In a driverless carrier for 1,500 kg racks, this cross wall closes a wheel bay toward the vehicle's middle and holds a pivot pin, which loads it with 11.5 kN upward, 19 mm in front of the bay face, and 1.6 kN either way lengthwise. Measured from the centre line and the floor plate's top, the side walls stand 1,177 mm apart at the bay face, and each spreads by 2.3 mm over the next 40 mm toward the vehicle's middle. The pin's 34 mm shoulder passes through 200 mm up, with its flange and four M6 screws on a 58 mm circle on the side away from the bay, where two upright ribs stand 55 mm to either side. Decks rest 307 mm up, with M6 screws 215, 330 and 540 mm to each side, and a cable cleat has two more at 68 mm, all 27 mm behind the bay face; the hall is dry, and 120 are needed a year.

The wall must carry a pin that overhangs it and give the decks something to screw to. One piece of 6.35 mm S355 does both: laser-cut, with its top bent away from the bay into a 40 mm flange at 11 mm inside radius.

At the pin's shoulder the pressure is 11,500 / (34 x 6.35) = 53 MPa. The overhang also twists the plate with about 11.5 kN x 22 mm = 253 Nm, which the two ribs take down to the floor.

Two windows of 220 x 150 mm save about 3 kg. They begin 110 mm from the centre line, well outside the ribs, and their 40 mm corner radii avoid sharp notches.

The wall ends 0.2 mm short of each side wall at the bay face, so it drops in for welding. At the flange's edge the gap is 2.5 mm, which the weld must bridge. The six M6 threads for the decks are drilled and tapped in a jig after that, because weld shrinkage would move holes made earlier out of line with the decks. The pin's four and the cleat's two each keep their pattern in this one piece, and can be tapped before welding.

CAD program (CadQuery, mm):

```python
"""Bulkhead, drawn in its place at the vehicle's front; the same part serves at the rear, turned half round.

z = 0 is the ground, 47.57 mm under the floor plate's top; y = 0 is the vehicle's middle, and the bay face lies at y = -305.
"""

import cadquery as cq

T3 = 3.04
T6 = 6.35
T10 = 9.53
S355_R = 11
SKIRT_LOW = 35
FLOOR_LOW = SKIRT_LOW + T3
FLOOR_TOP = FLOOR_LOW + T10
FRAME_TOP = 355
AXLE_Y = 515
BAY = 210
BULKHEAD_Y, BULKHEAD_FLANGE = AXLE_Y - BAY, 40
WALL_MID, WALL_X, WALL_Y = 612, 576, 634
WALL_TAPER = (WALL_MID - WALL_X) / WALL_Y
DECK_SCREW_XS, DECK_SCREW_Y = (215, 330, 540), 278
PIVOT_Z = 248
PIVOT_PCD = 58
PIN_SHOULDER = 34
CLEAT_HOLES = 136


def pair(w, x=0, y=0):
    return [(x - w / 2, y), (x + w / 2, y)]


def wall_x(y):
    """The outside of the frame's side wall."""
    return WALL_MID - WALL_TAPER * abs(y)


section = [
    (BULKHEAD_FLANGE - BULKHEAD_Y, FRAME_TOP),
    (-BULKHEAD_Y, FRAME_TOP),
    (-BULKHEAD_Y, FLOOR_TOP),
    (T6 - BULKHEAD_Y, FLOOR_TOP),
    (T6 - BULKHEAD_Y, FRAME_TOP - T6),
    (BULKHEAD_FLANGE - BULKHEAD_Y, FRAME_TOP - T6),
]
bulkhead = (
    cq.Workplane("YZ")
    .polyline(section)
    .close()
    .extrude(wall_x(BULKHEAD_Y) - T6 - 0.2, both=True)
    .edges(cq.selectors.NearestToPointSelector((0, T6 - BULKHEAD_Y, FRAME_TOP - T6)))
    .fillet(S355_R)
    .edges(cq.selectors.NearestToPointSelector((0, -BULKHEAD_Y, FRAME_TOP)))
    .fillet(S355_R + T6)
)

# lightening
windows = (
    cq.Workplane("XZ", origin=(0, -BULKHEAD_Y, 0))
    .pushPoints(pair(440, y=200))
    .rect(220, 150)
    .extrude(-T6)
    .edges("|Y")
    .fillet(40)
)
bulkhead = bulkhead.cut(windows)

bulkhead = (
    bulkhead.copyWorkplane(cq.Workplane("XZ", origin=(0, -BULKHEAD_Y, PIVOT_Z)))
    .pushPoints([(0, 0)])
    .hole(PIN_SHOULDER + 0.3, T6)
    .polarArray(PIVOT_PCD / 2, 45, 360, 4)
    .hole(6, T6)
)

bulkhead = (
    bulkhead.copyWorkplane(cq.Workplane("XY", origin=(0, -DECK_SCREW_Y, FRAME_TOP)))
    .pushPoints([(s * x, 0) for x in DECK_SCREW_XS for s in (1, -1)])
    .hole(6, T6)
    .pushPoints(pair(CLEAT_HOLES))
    .hole(6, T6)  # they serve at the rear
)

result = bulkhead
```
